- Job: carry two levelling feet and a castor at one corner of a simulator's triangular base.
- Datum: the machine's centre; "out" runs along the corner's axis.
- Feet: M16 studs, 877 mm out, ±119 across, adjustable in height.
- Castor: M8 screws on an 80 (out) by 60 (across) pattern, centred 883 out.
- Above: a 3 mm steel deck, flat against the plate, with 20 mm holes for the feet's studs. The deck's corner has a 160 radius about the point 883 out, and its straight sides run on from there, parallel to the tubes, with a 3 mm rim hanging inside its edge.
- On the deck, over the plate: a welded steel pedestal that brings down the load of two of the simulator's legs. Its end walls cross the plate 803 and 923 out.
- Two 40 mm box tubes of the frame end here. Their end faces are centred at 735 out, ±153 across; the tubes run inward, 30° away from the axis.
- Machine and rider weigh up to 615 kg; assume all of it on one corner's two feet.
- 300 a year, indoors.

All 6 kN on one corner is 3 kN a foot. A 10 mm plate gives enough M16 thread: taking half the thread's cylinder as metal, 3,000 / (0.5 × π × 14 × 10) is about 14 MPa. The thread lets each foot be set for height without a welded nut. Bending asks more of the plate: between the pedestal's end walls, 120 apart, a foot gives 3,000 × 46 × 74 / 120, about 85 N m. On a strip 60 wide, less the 16 hole, that is 85,000 / (44 × 10² / 6), about 116 MPa, half of S235's yield.

S235 is laser-cut, then drilled and tapped for the feet and for the castor's four M8 screws. It welds to the deck and to the tube ends, and is coated with them.

The plate runs from 722 to 985 mm out and is 360 wide at most. Each inner corner is cut square to its tube and is 50 wide, so a 40 mm tube butts against it with 5 mm to spare on either side for the weld. The outer corners are cut off at an angle to stay inside the deck's rim.

CAD program (OpenSCAD, mm):

```openscad
// Corner plate.

$fn = 96;
eps = 0.01;

DECK_R = 883;
BEAM = 40;
SIDE_BEAM_AT = 500;
SIDE_BEAM_LENGTH = 1120;
CORNER_PLATE_T = 10;
FOOT_R = 877;
FOOT_T = 119;
FOOT_THREAD = 16;
CASTOR_HOLES = [for (x = [-1, 1], y = [-1, 1]) [x * 40, y * 30]];  // EN 12532 top plate, 100 x 85

function polar(angle, r, t = 0) =
    [r * cos(angle) - t * sin(angle), r * sin(angle) + t * cos(angle)];

// A symmetric outline from its upper half.
function both(half) =
    concat(half, [for (i = [len(half) - 1 : -1 : 0]) [half[i][0], -half[i][1]]]);

// A plate from its outline; holes are [x, y, diameter].
module flat_plate(points, t, holes = []) {
    difference() {
        linear_extrude(t) polygon(points);
        for (h = holes)
            translate([h[0], h[1], -eps]) cylinder(d = h[2], h = t + 2 * eps);
    }
}

ends = [for (side = [BEAM / 2 + 5, -BEAM / 2 - 5])
    polar(60, SIDE_BEAM_AT + side, -SIDE_BEAM_LENGTH / 2)];
half = concat([[985, 75], [878, 180]], ends);
holes = concat(
    [for (s = [-1, 1]) [FOOT_R, s * FOOT_T, FOOT_THREAD]],
    [for (p = CASTOR_HOLES) [DECK_R + p[0], p[1], 8]]
);

flat_plate(both(half), CORNER_PLATE_T, holes);
```
